A toy mouse for cats needs a black nose with three whiskers on each side. Positions are in mm: x forward from the rump, z up from the floor, y 0 on the centreline.

- The muzzle is round and ends at x 125.9. It is widest at the seam, z 15.5, where its half width is 11.2 at x 117.5, 7.9 at x 122.5 and 3.4 at x 125.3.
- Below z 15.3 the chassis ends in an upright wall, x 122 to 124. A slot in it, open at the top, is 4.75 wide with its floor at z 12.8.
- Behind the wall a space 10 wide is free back to x 117.
- The shell comes down last. A rib on its centreline then stops at z 15.5, above the slot.
- The nose must stay on under a 70 N pull and take bumps into walls at 1 m/s.
- Fitting must be quick: 200,000 a year, by hand.

Six loose whiskers and a nose would mean seven pieces to glue, so all of it is one ABS moulding. The nose is a 7 mm ball. Behind it a pad 12 mm wide joins whiskers 1 mm thick, which wrap round the muzzle and taper in height from about 1.35 mm at the pad to 1 mm at the tips.

A flat tongue, 7 mm wide and 2.4 mm thick, drops into the wall's slot from above. Notches on both sides leave a neck of 4.6 mm, so the tongue straddles the wall. Its head takes a pull and its front shoulders take a bump. At 70 N the neck sees 70 / (4.6 x 2.4) = 6.3 MPa, and the head bears on the wall with about 13 MPa. Glue only stops rattle, because the shell's rib, 0.2 mm above the tongue, keeps it from lifting out.

The mould opens forward, along the nose. One slide from above forms the notches. The thin whiskers are the weak spot.

CAD program (CadQuery, mm):

```python
"""Nose. The nose with three whiskers on each side, which wrap round the muzzle. Its tongue takes a pull on its head and a bump on its shoulders."""

import cadquery as cq

SEAM_Z = 15.5
SEAM_GAP = 0.2
NOSE_AT, NOSE_D = (126.1, 0, 14), 7
TONGUE_X, TONGUE_W, TONGUE_T, TONGUE_NECK, BULKHEAD_X = 119.5, 7, 2.4, 4.6, (122, 124)  # the nose's notched tongue and the wall that it straddles
WHISKER_T, WHISKER_W, WHISKER_ROOT = 1, 1.4, 6
WHISKER_ARC = [(116, 12.5), (122.9, 8.6), (126.5, 0)]  # x and radius of the inner face
WHISKERS = [(16.7, 118), (14.2, 118), (11.7, 119.5)]  # height, x of the tip
RIM_Z = SEAM_Z - SEAM_GAP


def about(middle, size):
    return middle - size / 2, middle + size / 2


def muzzle(out):
    """The round end of the muzzle, grown by so much, as far back as the whiskers reach."""
    (x0, r0), (x1, r1), (x2, _) = WHISKER_ARC
    return (
        cq.Workplane("XZ", origin=(0, 0, WHISKERS[1][0]))
        .moveTo(x0 + 0.3 * out, r0 + out)
        .threePointArc((x1 + 0.7 * out, r1 + 0.7 * out), (x2 + out, 0))
        .lineTo(x0 - 8, 0)
        .lineTo(x0 - 8, r0 + out + 1)
        .close()
        .revolve(360, (0, 0, 0), (1, 0, 0))
    )


def tongue_notches():
    """Where the chassis' bulkhead enters the nose's tongue."""
    x0, x1 = BULKHEAD_X[0] - 0.15, BULKHEAD_X[1] + 0.05
    y0, y1 = TONGUE_NECK / 2, TONGUE_W / 2 + 1
    return (
        cq.Workplane("XY", origin=((x0 + x1) / 2, 0, RIM_Z - TONGUE_T))
        .rarray(1, y0 + y1, 1, 2)
        .rect(x1 - x0, y1 - y0)
        .extrude(TONGUE_T + 20)
    )


comb = cq.Workplane("XY", origin=(WHISKER_ARC[1][0], 0, WHISKERS[-1][0])).box(
    130 - WHISKER_ARC[1][0], 2 * WHISKER_ROOT, WHISKERS[0][0] - WHISKERS[-1][0], centered=(False, True, False)
)
for z, tip in WHISKERS:
    low, high = about(z, WHISKER_W)
    whisker = (
        cq.Workplane("XZ")
        .polyline([(tip, low + 0.2), (130, low - 0.1), (130, high + 0.1), (tip, high - 0.2)])
        .close()
        .extrude(15, both=True)
        .faces("<X")
        .edges("|Y")
        .fillet(0.4)
    )
    comb = comb.union(whisker)

tongue = cq.Workplane("XY", origin=(TONGUE_X, 0, RIM_Z - TONGUE_T)).box(
    WHISKER_ARC[2][0] + 0.1 - TONGUE_X, TONGUE_W, TONGUE_T, centered=(False, True, False)
)

nose = (
    muzzle(WHISKER_T)
    .intersect(comb)
    .union(cq.Workplane("XY", origin=NOSE_AT).sphere(NOSE_D / 2))
    .cut(muzzle(0))
    .union(tongue)
    .cut(tongue_notches())
)

result = nose
```
